- Purpose: the belly panel of a drone, which also carries up to 10 kg (100 N) of survey equipment and comes off with it.
- Coordinates: S mm behind the nose, X from the centreline, Z above ground.
- Fuselage opening: S 585 to 963, everything below Z 225, with corner radii of 25 and 20. The outer surface continues the hull, whose belly rises aft.
- Fixings from below: M4 into inserts at Z 225, at X ±134, S 640 and X ±103, S 923. The front edge of the opening has an 11 mm wide rim. Two square holes of 5.8 mm at X ±116, S 878 can locate it.
- Equipment: feet up to 310 long, held by 25 mm straps, or up to 220 long on M4 screws at X ±55, S 745 and 865. Floor at Z 184; the ceiling is a deck at Z 322.
- One person must be able to fit it loaded.
- Yearly number: 40.

One person cannot hold 10 kg up against the belly and start four screws. So the front edge gets a hook, 50 mm wide, that hangs over the fuselage's rim. The carrier then swings up, two tapered 5 mm pegs find their holes, and the screws follow.

The equipment stands on two rails at X ±55. Each has a 1.5 mm web down to the skin and a 10 mm flange. End stops 319 mm apart keep a 310 mm foot from sliding, and slots 27 mm wide take the straps. Bosses in the rails hold the M4 inserts.

Frames 2 mm thick and 22 mm deep lead the load out to the screws. With a long unit centred between the stops, 29 N acts 79 mm inboard of each front screw; over 161 mm³ that is 14 MPa, which sintered PA12 bears. The rear frame stands behind the stops, because the belly has risen there and a deep frame would show above the floor.

The rest is a 0.8 mm skin with a rim. It is built standing on end.

The part in FreeCAD (millimetres):

```python
"""Payload carrier."""

import math
import FreeCAD as App
import Part
from FreeCAD import Vector

SIDES = (1, -1)  # right, left
SKIN = 0.8
LAND = 1.5
SEAM = 0.8
INSERT_LENGTH = 6
CLEAR = {2: 2.4, 3: 3.4, 4: 4.5}  # clearance holes for metric screws
HULL = [(-7, 10, 295, 309, 302, 2.2, 2.2), (0, 25, 283, 320, 302, 2.2, 2.2), (14, 48, 265, 335, 302, 2.3, 2.3), (54, 77, 240, 357, 302, 2.5, 2.5),
        (100, 96, 221, 373, 302, 2.6, 2.7), (170, 115, 199, 391, 302, 2.7, 2.9), (298, 137, 171, 412, 302, 2.7, 3.1), (458, 150, 155, 423, 302, 2.7, 3.2),
        (570, 153, 152, 425, 302, 2.7, 3.2), (700, 147, 153, 422, 304, 2.7, 3.2), (815, 138, 160, 413, 310, 2.7, 3.2), (920, 128, 179, 399, 320, 2.7, 3.1),
        (1000, 118, 214, 384, 330, 2.7, 2.9), (1060, 104, 262, 368, 335, 2.7, 2.7), (1100, 87, 299, 358, 337, 2.7, 2.7), (1130, 68, 325, 351, 338, 2.7, 2.7)]
RIM = 11  # width of the rims round openings
CARRIER_STATIONS, CARRIER_TOP, CARRIER_FLOOR = (585, 963), 225, 184  # the floor is the top of the rails; from there to the deck the bay holds nearly 14 litres
RAIL_X, RAIL_STATIONS, RAIL_SLOTS = 55, (599, 918), (685, 815)
RAIL_STOP, TIE_DOWNS = (4, 16), (745, 865)  # a stop at each end of the rails; M4 inserts, to which a shorter payload is bolted
CARRIER_FRAME, FLOOR_FRAME = (2, 22), (2, 11)  # thickness and depth of the frames between the screws, and of those under the tie-downs
CARRIER_SCREWS = (640, RAIL_STATIONS[1] + RAIL_STOP[0] + CARRIER_FRAME[0] / 2)  # the belly rises aft, so the rear frame stands behind the stops
CARRIER_HOOK, CARRIER_PEG, CARRIER_END_GAP = (50, 4.5, 3), (5, 878), 2  # the carrier hooks over the bay's front rim, and swings up until its two pegs enter the fuselage's holes: the pegs' diameter and station


def at(x, station, z):
    return Vector(x, -station, z)


def box(xs, ys, zs):
    return Part.makeBox(max(xs) - min(xs), max(ys) - min(ys), max(zs) - min(zs), Vector(min(xs), min(ys), min(zs)))


def block(xs=(-2000, 2000), stations=(-100, 2000), zs=(0, 700)):
    return box(xs, [-station for station in stations], zs)


def rod(start, end, d):
    way = end - start
    return Part.makeCylinder(d / 2, way.Length, start, way)


def post(x, station, zs, d):
    return rod(at(x, station, zs[0]), at(x, station, zs[1]), d)


def about(middle, size):
    return middle - size / 2, middle + size / 2


def insert_hole(place, way, size):
    """For a heat-set insert whose face lies at place and looks along way."""
    return rod(place, place - way * (INSERT_LENGTH + 1.5), size + 1)


def hollow(body, room):
    """The body less a room that lies wholly within it."""
    walls = room.Shells
    for wall in walls:
        wall.reverse()
    return Part.Solid(Part.makeCompound(body.Shells + walls))


def faired(rows, t):
    """The row at t, on curves that pass through the given rows and never overshoot them."""
    last = len(rows) - 1
    k = min(max(sum(row[0] <= t for row in rows) - 1, 0), last - 1)
    step = rows[k + 1][0] - rows[k][0]
    u = (t - rows[k][0]) / step

    def slope(i, j):
        p, q = ((rows[n + 1][j] - rows[n][j]) / (rows[n + 1][0] - rows[n][0]) for n in (max(i - 1, 0), min(i, last - 1)))
        return 2 * p * q / (p + q) if p * q > 0 else 0

    return [(1 - u) ** 2 * ((1 + 2 * u) * rows[k][j] + u * step * slope(k, j)) + u * u * ((3 - 2 * u) * rows[k + 1][j] - (1 - u) * step * slope(k + 1, j)) for j in range(1, len(rows[0]))]


def spaced(rows, start, end, step):
    """Places for the sections of a loft, at even steps along its outline."""
    fine = [start + (end - start) * k / 400 for k in range(401)]
    run = [0]
    for a, b in zip(fine, fine[1:]):
        run.append(run[-1] + math.hypot(b - a, faired(rows, b)[0] - faired(rows, a)[0]))
    count = math.ceil(run[-1] / step)
    return [fine[sum(length <= run[-1] * k / count for length in run) - 1] for k in range(count)] + [end]


def oval_points(rows, station):
    half, keel, crown, widest, above, below = faired(rows, station)
    points = []
    for k in range(32):
        across, up = math.sin(k * math.pi / 16), -math.cos(k * math.pi / 16)
        full, high = (above, crown - widest) if up > 0 else (below, widest - keel)
        reach = (abs(across) ** full + abs(up) ** full) ** (-1 / full)
        points.append(at(half * reach * across, station, widest + high * reach * up))
    return points


def oval_section(rows, station, wall):
    here, ahead, behind = (oval_points(rows, station + shift) for shift in (0, -0.5, 0.5))
    points = []
    for k, point in enumerate(here):
        along = here[(k + 1) % 32] - here[k - 1]
        along.normalize()
        outward = Vector(along.z, 0, -along.x)
        points.append(point - outward * (wall * math.hypot(1, (behind[k] - ahead[k]).dot(outward))))
    curve = Part.BSplineCurve()
    curve.interpolate(Points=points, PeriodicFlag=True, Parameters=[float(k) for k in range(33)])
    curve.setOrigin(17)  # the seam runs along the crown, clear of the belly
    return Part.Wire([curve.toShape()])


def oval(rows, start, end, wall=0, step=25):
    """A streamlined body between two stations, or what lies a wall inside it."""
    return Part.makeLoft([oval_section(rows, station, wall) for station in spaced(rows, start, end, step)], True, False, False, 8)


def hull(start, end, wall=0):
    return oval(HULL, start, end, wall, 30)


def hull_half_width(station, z):
    half, keel, crown, widest, above, below = faired(HULL, station)
    full, high = (above, crown - widest) if z > widest else (below, widest - keel)
    return half * (1 - (abs(z - widest) / high) ** full) ** (1 / full)


def side_opening(stations, sill, beyond, radii, grow=0):
    """Cuts across the fuselage from a sill to beyond its top or bottom, with round corners at the sill."""
    up = math.copysign(1, beyond - sill)
    front, rear, sill, (a, b) = stations[0] - grow, stations[1] + grow, sill - up * grow, (radius + grow for radius in radii)
    lean = 1 - math.sqrt(0.5)
    point = lambda station, rise: at(-250, station, sill + up * rise)
    far = abs(beyond - sill)
    edges = [Part.Arc(point(front, a), point(front + a * lean, a * lean), point(front + a, 0)).toShape(),
             Part.LineSegment(point(front + a, 0), point(rear - b, 0)).toShape(),
             Part.Arc(point(rear - b, 0), point(rear - b * lean, b * lean), point(rear, b)).toShape(),
             *Part.makePolygon([point(rear, b), point(rear, far), point(front, far), point(front, a)]).Edges]
    return Part.Face(Part.Wire(edges)).extrude(Vector(500, 0, 0))


def frame(station, thick, depth):
    opening = Part.Face(oval_section(HULL, station, depth)).extrude(at(0, thick, 0))
    return block(about(0, 500), (station, station + thick)).cut(opening)


def rim(opening, grows, start, end):
    """A flat flange that follows the edge of an opening."""
    return opening(grows[1]).cut(opening(grows[0])).cut(hull(start - 1, end + 1, RIM))


def carrier_screw_x(station):
    return round(hull_half_width(station, CARRIER_TOP)) - RIM


def carrier_peg():
    return round(hull_half_width(CARRIER_PEG[1], CARRIER_TOP)) - 6, CARRIER_PEG[1]


def both_sides(shape):
    return [shape, shape.mirror(Vector(0, 0, 0), Vector(1, 0, 0))]


start, end = CARRIER_STATIONS[0] - 6, CARRIER_STATIONS[1] + 6
ends = CARRIER_STATIONS[0] + SEAM, CARRIER_STATIONS[1] - CARRIER_END_GAP
opening = lambda grow=0: side_opening(ends, CARRIER_TOP, 100, (25, 20), grow)
screws = [(side * carrier_screw_x(station), station) for side in SIDES for station in CARRIER_SCREWS]

# Two rails carry the payload between their end stops, and have slots for its straps and inserts for its bolts
rail = block(about(RAIL_X, LAND), RAIL_STATIONS, (100, CARRIER_FLOOR)).fuse([
    block(about(RAIL_X, 10), RAIL_STATIONS, (CARRIER_FLOOR - 2, CARRIER_FLOOR)),
    *[block(about(RAIL_X, 12), (station, station + way * RAIL_STOP[0]), (100, CARRIER_FLOOR + RAIL_STOP[1])) for station, way in zip(RAIL_STATIONS, (-1, 1))],
    # The posts are turned so that their seams lie within the web
    *[post(RAIL_X, station, (100, CARRIER_FLOOR), 11).rotated(at(RAIL_X, station, 0), Vector(0, 0, 1), 90) for station in TIE_DOWNS]]).removeSplitter()
rail = rail.cut([block(stations=about(station, 27), zs=(CARRIER_FLOOR - 9, CARRIER_FLOOR - 5)) for station in RAIL_SLOTS])

(x, station), hook_z = carrier_peg(), faired(HULL, start)[1] + RIM + 0.6
peg = Part.makeCone(CARRIER_PEG[0] / 2, CARRIER_PEG[0] / 4, 7, at(x, station, CARRIER_TOP - 1))
hook = block(about(0, CARRIER_HOOK[0]), (ends[0] - CARRIER_HOOK[1], ends[0] + CARRIER_HOOK[2]), (hook_z, hook_z + CARRIER_HOOK[2])).fuse(
    block(about(0, CARRIER_HOOK[0]), (ends[0] + 0.5, ends[0] + CARRIER_HOOK[2]), (hook_z - RIM + 0.3, hook_z + 1))).removeSplitter()

# The room ends just inside the hull's ends, beyond the opening
room = hull(start, end, SKIN).common(block(stations=(start + 1, end - 1)))
room = room.cut([
    rim(opening, (-1.6, 1), start, end),
    *[frame(station - size[0] / 2, *size) for stations, size in ((CARRIER_SCREWS, CARRIER_FRAME), (TIE_DOWNS, FLOOR_FRAME)) for station in stations],
    *both_sides(rail),
    *[post(x, station, (150, CARRIER_TOP + 0.5), 11) for x, station in screws]])

carrier = hollow(hull(start, end), room).common(opening())
carrier = carrier.fuse([hook, *both_sides(peg)])
carrier = carrier.cut([
    *[post(x, station, (100, CARRIER_TOP - 4), 8.4) for x, station in screws],
    *[post(x, station, (CARRIER_TOP - 5, CARRIER_TOP), CLEAR[4]) for x, station in screws],
    *[insert_hole(at(side * RAIL_X, station, CARRIER_FLOOR), Vector(0, 0, 1), 4) for side in SIDES for station in TIE_DOWNS]])

result = carrier
Part.show(result)
```
